- One of two rods beside an actuator's barrel that stop its tool plate from turning.
- Datum: the tool plate's rear face, rearward positive.
- Plate: a seat 12.04 mm in diameter and 2 mm deep. An M6 screw from the front enters 12.5 mm beyond the seat's floor.
- Guide: a ball bush for 12 mm h6 shafts, 61 mm long. Its front face is at +16 with the stroke in, +11 on touching the rear stop, which gives up to 4 mm more, and +266 at full stroke. The bush should be filled at full stroke.
- Load: up to 25 N sideways at the plate.
- The rod must be held still while its screw is tightened, without marking where the balls run.
- Dusty air indoors; 250 mm/s.
- 800 a year.

Steel balls run straight on this rod, so it needs a hard, ground surface. That is sold as 12 mm h6 shafting, hardened, ground and chromed. I buy it, cut it to length and tap the soft core M6, 15 mm deep.

At full stroke the bush's rear end is at 266 + 61 = +327. With 2 mm in the plate's seat, a rod of 332 mm ends at +330, so the bush stays filled with 3 mm over. The rear edge has a 1 mm chamfer, to enter the bush gently.

Two flats, 10 mm apart and 6 mm long, take a spanner right behind the plate. The bush never comes nearer than 11 - 4 = +7 and the flats end at +6, so its balls and seals never meet them. The 2 mm in front of the flats stay round, for the seat.

At 25 N and 266 mm of reach the rod bends at 25 x 266 / 170 mm³ = 39 MPa.

The part in CadQuery (millimetres):

```python
"""Guide rod. Its rear end lies on z = 0 and z points forward; the tool plate's rear face is at z = 330."""

import math
import cadquery as cq

LEAD_IN = 0.5
POINT = 118  # drill point
PITCH = {2: 0.4, 2.5: 0.45, 3: 0.5, 4: 0.7, 5: 0.8, 6: 1, 8: 1.25, 12: 1.5}  # M12 is the fine thread
TAP_DRILL = {2.5: 2.05, 3: 2.5, 4: 3.3, 5: 4.2, 6: 5, 8: 6.8, 12: 10.5}
RUN_OUT = 2.5  # pitches of drilled hole below a blind thread
GUIDE_D = 12
GUIDE_L = 332
GUIDE_M = 6
GUIDE_TAP = 15
GUIDE_SEAT = 2
GUIDE_FLATS, GUIDE_FLAT_L = 10, 6  # for a spanner, right behind the tool plate, where they never enter the bush
GUIDE_FLAT_Z = GUIDE_L - GUIDE_SEAT - GUIDE_FLAT_L / 2


def point_length(d):
    return d / 2 / math.tan(math.radians(POINT / 2))


def drilled_depth(m, depth):
    return round(depth + RUN_OUT * PITCH[m], 1)


def tapped(z, m, depth):
    """A tapped hole down the axis from z: the thread to depth, then the pilot drill's length and point."""
    drill, drilled = TAP_DRILL[m], drilled_depth(m, depth)
    return (
        cq.Workplane("XZ", origin=(0, 0, z))
        .polyline([
            (0, 0),
            (m / 2, 0),
            (m / 2, -depth),
            (drill / 2, -depth),
            (drill / 2, -drilled),
            (0, -drilled - point_length(drill)),
        ])
        .close()
        .revolve(360, (0, 0, 0), (0, 1, 0))
    )


def spanner_flats(across, z, length):
    """Two flats that face left and right, their middle at z."""
    return (
        cq.Workplane("XY", origin=(0, 0, z))
        .pushPoints([(-across, 0), (across, 0)])
        .box(across, 2 * across, length)
    )


rod = (
    cq.Workplane("XY")
    .circle(GUIDE_D / 2)
    .extrude(GUIDE_L)
    .faces("<Z").edges().chamfer(1)
    .faces(">Z").edges().chamfer(LEAD_IN)
    .cut(tapped(GUIDE_L, GUIDE_M, GUIDE_TAP))
    .cut(spanner_flats(GUIDE_FLATS, GUIDE_FLAT_Z, GUIDE_FLAT_L))
)

result = rod
```
